- An emergency stop station must stay put on a laboratory bench when somebody hits or pulls its knob. This part ties it to the robot's stand.
- Datum: bench top, under the middle of the station.
- Station: 56 x 56 mm foot with four M3 threads, 8 mm deep, at ±20 mm both ways. The knob's top is 88 mm above the foot.
- Stand: a 25.4 mm square rail lies on the bench, its face 36.8 mm from the datum. Its slot takes M6 screws anywhere along a line 12.7 mm above the bench.
- The rail screws must be reachable with the station fitted.
- Loads: 150 N downward on the knob; 50 N sideways at its top, toward or away from the rail.
- The bench may not be drilled. Two pieces a year.

The bench takes the downward blow, so the bracket only has to stop sliding and tipping. One bend is enough: a foot under the station and a 24 mm leg against the rail, cut by laser from 2 mm 5052-H32, which bends to a 2 mm inside radius without trouble.

The station's screws come from below. They are countersunk 1.7 mm deep into the 2 mm foot, so it lies flat on the bench.

The two M6 holes are 76 mm apart. Their heads then stand clear of the 56 mm box by nearly 5 mm on each side, and a key reaches them past it. That makes the bracket 92 mm wide.

A 50 N pull at the knob bends the plate with about 4.5 N m. Over 92 x 2 mm that is 73 MPa, under half of this alloy's yield.

CAD program (build123d, mm):

```python
"""Stop bracket. The stop box stands on its foot, and its leg is screwed to the side rail."""

from build123d import *

CLEAR = {2: 2.4, 2.5: 2.9, 3: 3.4, 4: 4.5, 5: 5.5, 6: 6.6}
SINK = 2.24  # countersink across, in thread diameters
RAIL = 25.4
HALF = RAIL / 2
CROSS_L = 24 * RAIL
SIDE_Y = CROSS_L / 2 + HALF
STOP_BOX = (56, 56, 54)
STOP_AT = (88, -268)
STOP_HOLES, STOP_PLATE_T, STOP_LEG, STOP_PITCH = [(x, y) for x in (-20, 20) for y in (-20, 20)], 2, (92, 24), 76  # the box's bracket on the side rail


def cutter(*steps):
    """The room of a hole that goes down from z = 0, from its (diameter, depth) corners."""
    points = [(0, 0, 0), *((d / 2, 0, -depth) for d, depth in steps), (0, 0, -steps[-1][1])]
    return Solid.revolve(Face(Wire.make_polygon(points)), 360, Axis.Z)


def plain_hole(d, depth):
    return cutter((d, 0), (d, depth))


def sunk_hole(m, depth):
    return cutter((SINK * m, 0), (CLEAR[m], (SINK * m - CLEAR[m]) / 2), (CLEAR[m], depth))


def across(y):
    """A plane square to the Y axis, on which the sketch's y runs along Z; its normal is -Y."""
    return Plane((0, y, 0), (1, 0, 0), (0, -1, 0))


def upward(z, points):
    return Locations(*[Location((x, y, z), (180, 0, 0)) for x, y in points])


STOP_WALL = HALF - SIDE_Y - STOP_AT[1]  # from the box's middle to the side rail

with BuildPart() as part:
    with BuildSketch(Plane.YZ):
        with BuildLine():
            FilletPolyline((STOP_BOX[1] / 2, 0), (STOP_WALL, 0), (STOP_WALL, STOP_LEG[1]), radius=2 * STOP_PLATE_T)
            offset(amount=STOP_PLATE_T, side=Side.RIGHT)
        make_face()
    extrude(amount=STOP_LEG[0] / 2, both=True)
    with upward(0, STOP_HOLES):
        add(sunk_hole(3, STOP_PLATE_T), mode=Mode.SUBTRACT)
    with Locations(*[across(STOP_WALL) * Pos(side * STOP_PITCH / 2, HALF) for side in (-1, 1)]):
        add(plain_hole(CLEAR[6], STOP_PLATE_T), mode=Mode.SUBTRACT)

result = part.part
```
